Two slotted optical switches report the end positions of a platform that turns 90°. Design the flag on the platform that darkens them.

Radii count from the swivel axis, heights from the platform's sheet pan toward the switches. Each switch has a 5 mm wide slot centred on 63.5 mm radius. The slot opens at 13 mm height and its floor is at 20 mm. When the platform stands at either stop, that switch's beam lies 3.2° beyond the flag's centreline. It should go dark 0.4° before the stop.

The pan has a Ø2.5 dowel on the centreline at 70.5 mm radius, standing 3.5 mm proud. It also has two 3.4 mm holes for M3 screws. They lie 96.5 mm out along the centreline, and 15 and 26 mm to its clockwise side, seen from the switches.

The flag touches nothing and bears no load, but a bent or shifted one would strike a switch. 150 a year.

One blade serves both switches, each with one of its edges. To darken the beam 0.4° early, an edge must lie 3.2 + 0.4 = 3.6° from the centreline. At 63.5 mm radius that is 4 mm, so the blade is 8 mm wide.

It is 18.5 mm high: 5.5 mm of it stands in the slot, and 1.5 mm stays free above it. The sheet is 1 mm thick, which leaves 2 mm to each side of the 5 mm slot.

I laser cut the flag from 304 stainless and fold the blade up, one bend in all. The sheet is opaque and needs no coating that could flake.

A strip as wide as the blade runs out to a 12 x 35 mm foot with the two screw holes. These are clearance holes and far from the blade, so they would place it poorly. A 2.8 mm hole over the dowel, 7 mm behind the blade, keeps it on the switches' circle.

CAD program (build123d, mm):

```python
"""Sensor flag. Its origin lies under the middle of the blade."""

from build123d import *

CUT_PLAY = 0.3
FLAG_R = 63.5
FLAG_W = 8
FLAG_T = 1
FLAG_H = 18.5
FLAG_SCREW_R, FLAG_SCREW_PITCH, FLAG_SCREW_Y, FLAG_FOOT = 96.5, 11, -20.5, (12, 35, 2)
FLAG_DOWEL_R = 70.5  # close behind the blade, it keeps the blade on the sensors' circle
SMALL_M = 3  # thread of the two screws in the foot
CLEAR = {3: 3.4, 4: 4.5, 5: 5.5}
SMALL_DOWEL_D = 2.5
FLAG_FOOT_Y = (FLAG_W - FLAG_FOOT[1]) / 2
SIDES = (-1, 1)

reach = FLAG_SCREW_R - FLAG_R
with BuildPart() as flag:
    with BuildSketch(Plane.XZ) as side:
        with Locations((-FLAG_T / 2, 0)):
            Rectangle(FLAG_T, FLAG_H, align=Align.MIN)
            Rectangle(reach, FLAG_T, align=Align.MIN)
        fillet(side.vertices().sort_by_distance((FLAG_T / 2, FLAG_T, 0))[0], FLAG_T)
        fillet(side.vertices().sort_by_distance((-FLAG_T / 2, 0, 0))[0], 2 * FLAG_T)
    extrude(amount=FLAG_W / 2, both=True)
    with BuildSketch():
        with Locations((reach, FLAG_FOOT_Y)):
            RectangleRounded(*FLAG_FOOT)
    extrude(amount=FLAG_T)
    with Locations(*[(reach, FLAG_SCREW_Y + side * FLAG_SCREW_PITCH / 2) for side in SIDES]):
        Hole(CLEAR[SMALL_M] / 2)
    with Locations((FLAG_DOWEL_R - FLAG_R, 0)):
        Hole((SMALL_DOWEL_D + CUT_PLAY) / 2)

result = flag.part
```
